A wire handle on a freezer drawer swings through 180 degrees in two small bearings fixed to the flat front wall, and this is one of them. The wire is 3 mm thick, and its axis lies 1.75 mm in front of the wall and 24.4 mm up a wall 46.9 mm high. Measured from the drawer's middle, the wire end runs straight from 36 to 47.5 mm, a label plate ends at 35 mm and the handle's leg begins at 52 mm. Nothing may stand more than 5.4 mm off the wall. A frosted drawer gets a 100 N tug, half of it here, straight out from the wall. It must turn freely without oil at -80 °C. The drawers use 14,000 of these a year.

A strap over the wire makes a bearing from one small piece and keeps the handle captive once it is welded down. I stamp it from 0.8 mm 304 stainless, 10 mm wide and 28 mm long, and tumble it.

The hump is 3.5 mm wide and high inside. The 3 mm wire has 0.5 mm of play, so it turns dry and a film of frost doesn't lock it. Outside, the hump stands 4.3 mm off the wall, within the limit.

Each foot takes one spot weld, 8.5 mm from the middle. With 25 N in each leg of the hump and 4.85 mm to the weld's edge, the foot bends with at most 121 N·mm. Over a section modulus of 1.07 mm³ that is about 114 MPa, half of the steel's yield. The feet end in 4 mm corner radii, which leaves nothing sharp for a glove to catch.

The part in FreeCAD (millimetres):

```python
"""Clip. The origin lies on the wall behind the wire's axis, 24.4 mm up the wall and 43 mm from the drawer's middle;
X runs up the wall, Y along the wire and Z straight out from the wall."""

import FreeCAD as App
import Part
from FreeCAD import Vector

THICK = 0.8
SPOT_D, SPOT_DEPTH = 3, 0.1  # the dent that a spot weld leaves
CLIP_SPOTS = 17
WIRE, WIRE_PLAY = 3, 0.5
CLIP_W = 10
CLIP_L = 28
CLIP_R = 4
HUMP, HUMP_R = WIRE + WIRE_PLAY, 1  # the round hump is folded in four bends

x, z = HUMP / 2 + THICK, HUMP + THICK  # outside of the hump
foot = 1.5 * THICK  # bend radius at mid-thickness

points = [(-CLIP_L / 2, 0), (-HUMP / 2, 0), (-HUMP / 2, HUMP), (HUMP / 2, HUMP), (HUMP / 2, 0), (CLIP_L / 2, 0),
          (CLIP_L / 2, THICK), (x, THICK), (x, z), (-x, z), (-x, THICK), (-CLIP_L / 2, THICK)]
points.append(points[0])
profile = Part.Face(Part.makePolygon([Vector(px, -CLIP_W / 2, pz) for px, pz in points]))
clip = profile.extrude(Vector(0, CLIP_W, 0))

# both sides of each bend share one centre
for bend_x, bend_z, radius in ((x, THICK, foot - THICK / 2),
                               (HUMP / 2, 0, foot + THICK / 2),
                               (HUMP / 2, HUMP, HUMP_R),
                               (x, z, HUMP_R + THICK)):
    bends = [e for e in clip.Edges
             if abs(abs(e.CenterOfMass.x) - bend_x) < 0.001
             and abs(e.CenterOfMass.y) < 0.001
             and abs(e.CenterOfMass.z - bend_z) < 0.001]
    clip = clip.makeFillet(radius, bends)

ends = [e for e in clip.Edges
        if abs(e.CenterOfMass.x) > CLIP_L / 2 - 0.001
        and abs(e.CenterOfMass.y) > CLIP_W / 2 - 0.001]
clip = clip.makeFillet(CLIP_R, ends)

for spot_x in (-CLIP_SPOTS / 2, CLIP_SPOTS / 2):
    clip = clip.cut(Part.makeCylinder(SPOT_D / 2, 2 * SPOT_DEPTH, Vector(spot_x, 0, THICK - SPOT_DEPTH)))

result = clip
Part.show(result)
```
